- A drone's arm folds down on a hardened 8 mm pin. Two of these bushes, one from each side, carry the arm's knuckle on it.
- The knuckle is aluminium, 24 mm wide, with an outer radius of 9 mm and a 10 mm bore.
- Measured from the knuckle's side face, a fixed stainless shoe with a face 18 mm wide lies 1 mm outward. It is pressed toward the knuckle with 6.5 kN and must rub on the bush, never on the aluminium, to brake the arm.
- In flight the pin pulls across the pair with up to 6.9 kN.
- Movement: 90 degrees by hand, a few times a day, in rain and without grease.
- 480 a year.

Slow turning under high pressure, wet and ungreased, suits phosphor bronze against hardened steel. The bush is round throughout, so it is turned from bar.

The flange fills the 1 mm gap and matches the shoe's 18 mm. Its pressure is 6,500 N on 204 mm², or 32 MPa. The body is 11 mm long, so two of them leave 2 mm free in the middle of the knuckle and can't meet before their flanges seat. The pin's pull gives 6,900 / (2 x 11 x 8) = 39 MPa.

The knuckle has only 4 mm of wall round its bore. A pressed bush would keep that wall in tension, so I make the body 9.96 mm and bond it. The film also parts bronze from aluminium in the rain. The bore is 8.03 mm, to run on the pin, and a short taper leads the body in.

The part in CadQuery (millimetres):

```python
"""Hinge bush."""

import cadquery as cq

PIN_D = 8
BUSH_D = 10
BUSH_FLANGE_D = 18
BUSH_FLANGE = 1
BUSH_L = 11
RUNNING = 0.04


BUSH_BORE, BUSH_R = PIN_D + 0.03, (BUSH_D - RUNNING) / 2  # bonded, which leaves the knuckle unstressed and keeps bronze and aluminium apart
BUSH_PROFILE = [(BUSH_D / 2 - 0.3, -BUSH_L), (BUSH_R, 0.8 - BUSH_L), (BUSH_R, 0), (BUSH_FLANGE_D / 2, 0), (BUSH_FLANGE_D / 2, BUSH_FLANGE)]


result = (
    cq.Workplane("XZ")
    .polyline([(BUSH_BORE / 2, -BUSH_L), *BUSH_PROFILE, (BUSH_BORE / 2, BUSH_FLANGE)])
    .close()
    .revolve(360, (0, 0, 0), (0, 1, 0))
)
```
